Operators of a bench machine wear an earthed wrist strap. Its lead needs a screw terminal at the machine's front right corner, in the gap under the bottom panel. Datum: the panel's M4 thread for this part; x to the right, y to the rear, z up from the bench.
- Panel: steel, underside at z 15, one M4 thread at x 0, y 0, reached from below
- Terminal: M4 screw and nut for a ring terminal, facing the front
- Rubber foot: 30 mm across, centred at x -5, y 28
- Room: not past the edges of the machine's base at x 13 and y -16; clear of the bench
- Console: in front of the base, up to x 2, with its underside at z 13.1
- Pull on the lead: 20 N
- 300 a year

It has to conduct and to turn the screw's face to the front, so a small steel angle is enough: 2.28 mm DC01, laser-cut and bent once.

The upper leg lies flat under the panel, 23 mm long and 18 mm wide, and stops 6 mm before the rubber foot. The front leg hangs down 13.5 mm and ends 1.5 mm above the bench.

The terminal's hole sits at z 6.5, where the M4 nut just fits below the bend. Its edge is then less than 2 mm from the bend and would be pulled oval, so it is drilled after bending.

The hole stands 5 mm to the right of the fixing screw. A 20 N pull to the front therefore twists the bracket with 0.1 N m, and a sideways one, 16 mm from the screw, with 0.3 N m. The friction of one tight M4 screw holds both.

CAD program (build123d, mm):

```python
"""Earth bracket. Its screw takes the lead of a wrist strap.

The panel's M4 thread, the brief's datum, is at x 279, y -246 here; z is up from the bench, as in the brief.
"""

from build123d import *

CUT = Mode.SUBTRACT
PAN_T = 2.28
PITCH = {2.5: 0.45, 3: 0.5, 4: 0.7, 5: 0.8, 6: 1, 8: 1.25}
CLEAR = {2.5: 2.9, 3: 3.4, 4: 4.5, 5: 5.5, 6: 6.6, 8: 9}
CAP_HEAD = {2.5: 4.5, 3: 5.5, 4: 7, 5: 8.5, 6: 10, 8: 13}  # ISO 4762
LEAD_IN = 0.4
FOOT_H = 15
TAG_X, TAG_Y, TAG_LOW, TAG_SCREW, TAG_TERMINAL = (273, 291), (-262, -239), 1.5, (279, -246), (284, 6.5)
ACROSS = {"x": Plane.YZ, "y": Plane.XZ, "z": Plane.XY}


def way(face):
    """The unit vector of "+x", "-y" and so on."""
    return Vector(*[(a == face[1]) * (1 if face[0] == "+" else -1) for a in "xyz"])


def outline(*corners):
    """A polygon; a third number rounds that corner."""
    with BuildSketch() as sketch:
        Polygon(*[c[:2] for c in corners], align=None)
        for c in corners:
            if len(c) > 2 and c[2]:
                fillet(sketch.vertices().sort_by_distance((c[0], c[1], 0))[0], c[2])
    return sketch.sketch


def folded(line, t):
    """The section of a bent sheet: one face runs along line, the metal lies to its left, the inner radius is t."""
    runs = [(Vector(b) - Vector(a)).normalized() for a, b in zip(line, line[1:])]
    near, far = [], []
    for p, a, b in zip(line, runs[:1] + runs, runs + runs[-1:]):
        turn = a.cross(b).Z
        q = Vector(p) + Vector(-a.Y - b.Y, a.X + b.X) * (t / (1 + a.dot(b)))
        near.append((*p, 0 if abs(turn) < 1e-6 else 2 * t if turn > 0 else t))
        far.append((q.X, q.Y, 0 if abs(turn) < 1e-6 else t if turn > 0 else 2 * t))
    return outline(*near, *far[::-1])


def pad(axis, span, sketch, mode=Mode.ADD, frame=Location()):
    """Extrudes a sketch, drawn in the two other coordinates, over a span of the axis."""
    plane = ACROSS[axis].offset(-span[0] if axis == "y" else span[0])
    along = (frame * Pos(way("+" + axis))).position - frame.position
    extrude(frame * (plane * sketch), amount=span[1] - span[0], dir=along, mode=mode)


def spin(*profile, mode=Mode.ADD):
    """Revolves (diameter, z) corners about z."""
    revolve(Plane.XZ * outline(*[(d / 2, z) for d, z in profile]), Axis.Z, mode=mode)


def on(face, level, points, frame=Location()):
    """Seats on a face such as "+z": their z axes look out of the metal."""
    k = "xyz".index(face[1])
    return [frame * Plane((*p[:k], level, *p[k:]), x_dir=way("+y" if k == 0 else "+x"), z_dir=way(face)).location for p in points]


def hole(seats, d, depth, kind="drill", blind=False, counterbore=None, countersink=0):
    """Drilled, tapped, reamed or bored holes. Blind tapped and reamed holes end in the drill's point."""
    mouth = [(d, 0)]
    if counterbore:
        mouth = [(counterbore[0], 0), (counterbore[0], -counterbore[1]), (d, -counterbore[1])]
    elif countersink or kind in ("ream", "bore"):
        wide = countersink or d + 2 * LEAD_IN
        mouth = [(wide, 0), (d, (d - wide) / 2)]
    floor = [(d, -depth), (0, -depth)]
    if blind and kind != "bore":
        core, more = (d - PITCH[d], 2 * PITCH[d]) if kind == "tap" else (round(d - 0.2, 1), 0.6) if kind == "ream" else (d, 0)
        floor = [(d, -depth), *([(core, -depth), (core, -depth - more)] if more else []), (0, -depth - more - 0.18 * core)]
    with BuildPart() as tool:
        spin((0, 0), *mouth, *floor)
    with Locations(*seats):
        add(tool.part, mode=CUT)


def clear(seats, m, depth, sunk=0, flat=False):
    """Clearance holes; sunk: depth of the counterbore for a cap screw; flat: countersunk for ISO 10642."""
    hole(seats, CLEAR[m], depth, counterbore=(CAP_HEAD[m] + 0.5, sunk) if sunk else None, countersink=2.24 * m * flat)


with BuildPart() as bracket:
    pad("x", TAG_X, folded([(TAG_Y[1], FOOT_H), (TAG_Y[0], FOOT_H), (TAG_Y[0], TAG_LOW)], PAN_T))
    clear(on("-z", FOOT_H - PAN_T, [TAG_SCREW]), 4, PAN_T)
    clear(on("-y", TAG_Y[0], [TAG_TERMINAL]), 4, PAN_T)

result = bracket.part
```
